Front frame of a touch screen housing on a hospital machine.
- Datum: centre of the display, seen from the front.
- Display: frame 172 × 132 mm and 8 mm thick. Its glass, 162 × 122 mm, stands 2 mm forward of the frame. Screw holes at 91 mm each side and 45 mm up and down, on a board 8 mm behind the frame's front.
- Loudspeaker: 36 mm across, 94 mm below the datum, facing forward, glued to the inside of the face.
- Back shell: 220 mm wide, from 75 mm above to 119 mm below, with 8 mm corners. It has screw passages at 95 mm each side, 60 mm above and 104 mm below. Each has a recess at the seam, 6.1 mm wide and 2 mm deep; the screw's seat is 4.5 mm behind the seam.
- Screws: 2.9 × 9.5 mm tapping screws, all from behind.
- Load: finger pressure and the odd knock.
- Wiped daily; no screws visible from the front.
- 200 a year.

Eight blind screw bosses behind a clean face suit moulding. Nothing undercuts, so a plain two-part tool is enough even for 200 a year. ABS gives a smooth white face and holds tapping screws.

The wall is 2.5 mm throughout and the frame 12 mm deep, with 1° of draft. The window is 164 × 124 mm, which leaves 1 mm round the glass.

Four bosses 8 mm high carry the display's board. Four more run 2 mm past the seam into the back shell's recesses, so the shells find each other before the screws go in. All are 5.8 mm across at the tip, with 0.7° of draft and rounded roots. Their holes run 0.6 mm into the face wall, which takes plastic out of the thick spot and limits sink marks.

Six 3 mm holes on a 14 mm circle let the sound out.

The part in CadQuery (millimetres):

```python
"""Screen bezel, drawn face down and seen from behind: y points up, z from the face to the back.
The origin lies on the face, 2 above the display's centre."""

import math
import cadquery as cq

SIDES = (-1, 1)  # signs of x and y, for mirrored places


def corners(a, b):
    return [(i * a, j * b) for i in SIDES for j in SIDES]


SCREEN_W = 220
SCREEN_Z = (-121, 73)
BEZEL_DEEP = 12
SCREEN_WALL = 2.5
SCREEN_R = 8
WINDOW, WINDOW_Z, SPEAKER_AT = (164, 124), -2, (0, -96)
SCREEN_SCREWS = [(s * 95, z) for s in SIDES for z in (SCREEN_Z[0] + 15, SCREEN_Z[1] - 15)]
DISPLAY_SCREWS, BOSS_D, PILOT_D = [(x, WINDOW_Z + z) for x, z in corners(91, 45)], 5.8, 2.3
ROOT_R = 0.7


def drafted(points, d, root, tip):
    """Moulded bosses or core pins of diameter d at their rounded tip, with 0.7 degrees of draft."""
    length = abs(root - tip)
    cone = cq.Solid.makeCone(
        d / 2,
        d / 2 + length * math.tan(math.radians(0.7)),
        length,
        cq.Vector(0, 0, tip),
        cq.Vector(0, 0, root - tip),
    )
    pin = cq.Workplane(obj=cone).edges(">Z" if tip > root else "<Z").fillet(0.4).val()
    return cq.Workplane("XY").pushPoints(points).eachpoint(lambda loc: pin.moved(loc))


def screen_form(inset, low):
    """A slice of the housing, with 1 degree of draft from its seam."""
    outline = (
        cq.Sketch()
        .rect(SCREEN_W - 2 * inset, SCREEN_Z[1] - SCREEN_Z[0] - 2 * inset)
        .vertices()
        .fillet(SCREEN_R - inset)
    )
    return (
        cq.Workplane("XY", origin=(0, sum(SCREEN_Z) / 2, BEZEL_DEEP))
        .placeSketch(outline)
        .extrude(low - BEZEL_DEEP, taper=1)
        .faces("<Z")
        .edges()
        .fillet(4 - inset)
    )


def round_roots(part, floor, boss):
    """Blends the bosses of about this diameter into a floor."""
    return (
        part.edges("%CIRCLE")
        .filter(lambda e: abs(e.Center().z - floor) < 0.01 and abs(2 * e.radius() - boss) < 1)
        .fillet(ROOT_R)
    )


wall = SCREEN_WALL
bezel = (
    screen_form(0, 0)
    .cut(screen_form(wall, wall))
    .union(drafted(SCREEN_SCREWS, BOSS_D, wall, BEZEL_DEEP + 2))
    .union(drafted(DISPLAY_SCREWS, BOSS_D, wall, wall + 8))
)
bezel = round_roots(bezel, wall, BOSS_D)
bezel = bezel.cut(drafted(SCREEN_SCREWS, PILOT_D - 0.2, BEZEL_DEEP + 2, wall - 0.6))
bezel = bezel.cut(drafted(DISPLAY_SCREWS, PILOT_D - 0.2, wall + 8, wall - 0.6))

window = (
    cq.Workplane("XY", origin=(0, WINDOW_Z, 0))
    .rect(*WINDOW)
    .extrude(wall)
    .edges("|Z")
    .fillet(2)
)
speaker = (
    cq.Workplane("XY", origin=(*SPEAKER_AT, 0))
    .polarArray(7, 0, 360, 6)
    .circle(1.5)
    .extrude(wall)
)

result = bezel.cut(window).cut(speaker)
```
